This shaft carries one rotor of a toy quadcopter at up to 8,200 rpm, with 5 mN m of torque and 0.5 N of lift. Take the top of the upper bush as zero.

Two bronze bushes with 1.5 mm bores guide it, from 0 to -2 and from -9.7 to -11.7 mm. Above them an acetal gear is pressed on; its blind bore is 1.52 mm wide and runs from 0.1 to 6.3 mm. Below, an E-clip DIN 6799 of size 1.2, 0.3 mm thick, takes the lift with its upper face at -12 mm. In a crash 18 N can act sideways at 20 mm, and the rotor must still run true afterwards. Production is 400,000 a year.

The crash decides the steel. About the upper bush's middle, 18 N at 21 mm makes 380 N mm, and a 1.47 mm journal has a section modulus of 0.31 mm³. Soft stainless steel would bend at about 110 N mm. Type 420, hardened to a yield of about 1,300 MPa, bears 405.

At this volume I form the shaft from wire instead of turning it. It is 19.5 mm long. The upper end keeps the wire's 1.6 mm and is knurled, which gives 0.08 mm of press in the gear. The groove for the clip, 1.2 mm across and 0.35 mm wide, is rolled 0.9 mm from the lower end. It lies below both bushes, where the crash causes no bending.

After hardening, the journal is ground to 1.47 mm, for 0.03 mm of play in the bushes. Chamfers at both ends lead it into gear and bushes.

The part in build123d (millimetres):

```python
"""Rotor shaft, upright. Z = 0 is its lower end, 13.2 mm below the top of the upper bush."""

from build123d import *

SHAFT_D, SHAFT_L, KNURL_D, KNURL_L, GROOVE_Z = 1.47, 19.5, 1.6, 5.5, 0.9  # ground journal and knurled seat
CLIP_GROOVE_D = 1.2
CLIP_T = 0.3


def shaft_profile(journal_d):
    """Half the shaft's section: the journal, and the seat of the gear above it."""
    r, seat, step = journal_d / 2, KNURL_D / 2, SHAFT_L - KNURL_L
    return [(0, 0), (SHAFT_D / 2 - 0.15, 0), (r, 0.25), (r, step), (seat, step + 0.3), (seat, SHAFT_L - 0.3), (seat - 0.15, SHAFT_L), (0, SHAFT_L)]


with BuildPart() as shaft:
    with BuildSketch(Plane.XZ):
        Polygon(*shaft_profile(SHAFT_D), align=None)
        with Locations((CLIP_GROOVE_D / 2, GROOVE_Z)):
            Rectangle(SHAFT_D, CLIP_T + 0.05, align=(Align.MIN, Align.MIN), mode=Mode.SUBTRACT)
    revolve(axis=Axis.Z)

result = shaft.part
```
